Above the pallet, the heel of a truck's fork frame needs a smooth cover that rises and falls with it. With x from the centreline, y from the heel's front face and z from the floor, it fixes to M6 threads at x = ±280, z = 310 and 640, and wraps cheeks whose outer faces are at x = ±333 and whose front edges are at y = -2. It must also roof a cylinder head that reaches x = ±31, y = -100 and z = 678, and whose side walls stand at x = ±35 and rear wall at y = -108, all welded under the roof; there it slides through a notch 76 mm wide, cut as far as y = -111 in a fixed lid, which follows a line from z = 683 at the heel to 723 at y = -93 and on to 731 at y = -165, and no finger may fit the gap. Pallets are 144 mm high, and 200 covers are needed a year.

Face, sides and roof can come from one blank, so I laser cut 2 mm DC01 and bend it.

Two flaps fold round the cheeks with 0.5 mm to spare, which hides the frame's edges and stiffens the sheet. Their rear edges slope from y = -45 at the bottom to -92 at the top. A tongue 70 mm wide bends back over the cylinder head and follows the lid's line as far as y = -108. In the 76 mm notch it leaves 3 mm on each side and at its end, as the walls below it do, so the gap never opens for a finger.

The lower edge is at z = 271, well above a 144 mm pallet, so the pallet itself meets the bare heel. Goods flush with its edge touch the screws' heads first, 5 mm in front of the heel. Four 6.6 mm holes take the M6 screws.

The part in CadQuery (millimetres):

```python
"""Rear cover. Two flaps fold round the cheeks, and a tongue roofs the cylinder's sleeve."""

import cadquery as cq

HALF = 333  # half the body's width
CARRIAGE_Y = -165
SHEET = 2  # covers
REAR_RIDGE = [(SHEET, 683), (-93, 723), (CARRIAGE_Y, 731)]  # y, z along the top of cheeks and fixed lid
REAR_LOW, FLAP_Y = 271, -45
REAR_SCREWS = [(x, z) for x in (-280, 280) for z in (310, 640)]
SLEEVE_X = 35
SLEEVE_Y = -108
CLEAR = {3: 3.4, 4: 4.5, 5: 5.5, 6: 6.6, 8: 9, 10: 11}  # clearance holes


def bent(path, t, radius, half_width):
    """A bent sheet, centred on x = 0, that lies to the left of a path in y and z; radius is the inside one."""
    near = [cq.Vector(*p) for p in path]
    along = [(b - a).normalized() for a, b in zip(near, near[1:])]
    normals = [cq.Vector(-d.y, d.x, 0) for d in along]
    far = [
        p + (a + b) * (t / (1 + a.dot(b)))
        for p, a, b in zip(near, [normals[0], *normals], [*normals, normals[-1]])
    ]
    sheet = cq.Workplane("YZ").polyline(near + far[::-1]).close().extrude(half_width, both=True)
    for corners, r in ((near[1:-1], radius + t), (far[1:-1], radius)):
        for p in corners:
            sheet = sheet.edges("|X").edges(cq.selectors.NearestToPointSelector((0, p.x, p.y))).fillet(r)
    return sheet


def ridge_z(y):
    """The height of the fixed lid's line at this y."""
    (y0, z0), (y1, z1) = REAR_RIDGE[1], REAR_RIDGE[0 if y > REAR_RIDGE[1][0] else 2]
    return z0 + (z1 - z0) * (y - y0) / (y1 - y0)


x, top = HALF + 0.5 + SHEET, REAR_RIDGE[0][1] - 5
flap = [(SHEET, REAR_LOW), (SHEET, top), (-SHEET - 1, top), (REAR_RIDGE[1][0] + 1, REAR_RIDGE[1][1] - 1), (FLAP_Y, REAR_LOW)]

cover = (
    cq.Workplane("XY", origin=(0, -100, REAR_LOW))
    .box(2 * x, 100 + SHEET, REAR_RIDGE[1][1] - 1 - REAR_LOW + 1 - 1 + 1, centered=(True, False, False))
    .edges("|Z and >Y")
    .fillet(2 * SHEET)
    .faces("<Y or <Z or >Z")
    .shell(-SHEET)
)
cover = cover.intersect(cq.Workplane("YZ").polyline(flap).close().extrude(x, both=True))

tongue = bent([(SHEET, top), *REAR_RIDGE[:2], (SLEEVE_Y, ridge_z(SLEEVE_Y))], SHEET, SHEET, SLEEVE_X)
screw_holes = (
    cq.Workplane("XZ", origin=(0, SHEET, 0))
    .pushPoints(REAR_SCREWS)
    .circle(CLEAR[6] / 2)
    .extrude(SHEET)
)

result = cover.union(tongue).cut(screw_holes)
```
